- Job: carry one end of the plate on which a camera mast stands, inside a sealed robot hull.
- Datum: the inner face of the hull's 4 mm steel wall, and the plate's underside, 374 mm above the ground.
- The plate is 6 mm thick and 180 mm long along the wall, and its edge stops 33 mm short of the wall.
- It has two M6 clearance holes, 45 mm from the wall and 76 mm either side of its middle.
- The plate's screws can be reached only from above.
- Worst load: 700 N downward at the holes, when the rising mast jams under an obstacle.
- Needed: 200 a year.

A load of 700 N at 45 mm from the wall asks for a plain angle. I cut it from 6 mm S235 and bend it once, to a 6 mm inner radius. It is as long as the plate, 180 mm. The top leg reaches 55 mm from the wall, which leaves 10 mm beyond the hole centres. The other leg runs 35 mm down the wall and is welded to it.

At the upright leg's inner face the bending stress is 700 × 39 / 1,080 = 25 MPa, so no gusset is needed.

The screws come from above and nobody can hold a nut below. The two holes are therefore tapped M6 straight through the leg. Six millimetres gives one diameter of thread.

The model, in OpenSCAD:

```openscad
// Ledge.

$fn = 96;

function grid(xs, ys) = [for (x = xs, y = ys) [x, y]];

HULL_Y = 225;
WALL = 4;
INNER_Y = HULL_Y - WALL;
LEDGE_T = 6;
LEDGE_L = 180;
LEDGE_W = 55;
LEDGE_H = 35;
BRIDGE_SCREWS = grid([-76, 76], [-176, 176]);
eps = 0.01;

function arc(centre, r, from, to) =
    let (steps = $fn / 4)
    [for (i = [0:steps])
        let (a = from + (to - from) * i / steps)
        centre + r * [cos(a), sin(a)]];

// Section of sheet of thickness t, bent at the origin with the inner radius r.
module bent_section(w, h, t, r) {
    centre = [-r - t, -r - t];
    polygon(concat(
        [[0, -h]],
        arc(centre, r + t, 0, 90),
        [[-w, 0], [-w, -t]],
        arc(centre, r, 90, 0),
        [[-t, -h]]
    ));
}

module holes(places, d, depth) {
    for (p = places)
        translate([p[0], p[1], -depth - eps])
            cylinder(d = d, h = depth + 2 * eps);
}

module ledge() {
    difference() {
        rotate([90, 0, 90])
            linear_extrude(LEDGE_L, center = true)
                bent_section(LEDGE_W, LEDGE_H, LEDGE_T, LEDGE_T);
        holes([for (p = BRIDGE_SCREWS) if (p[1] > 0) [p[0], p[1] - INNER_Y]], 6, LEDGE_T);
    }
}

ledge();
```
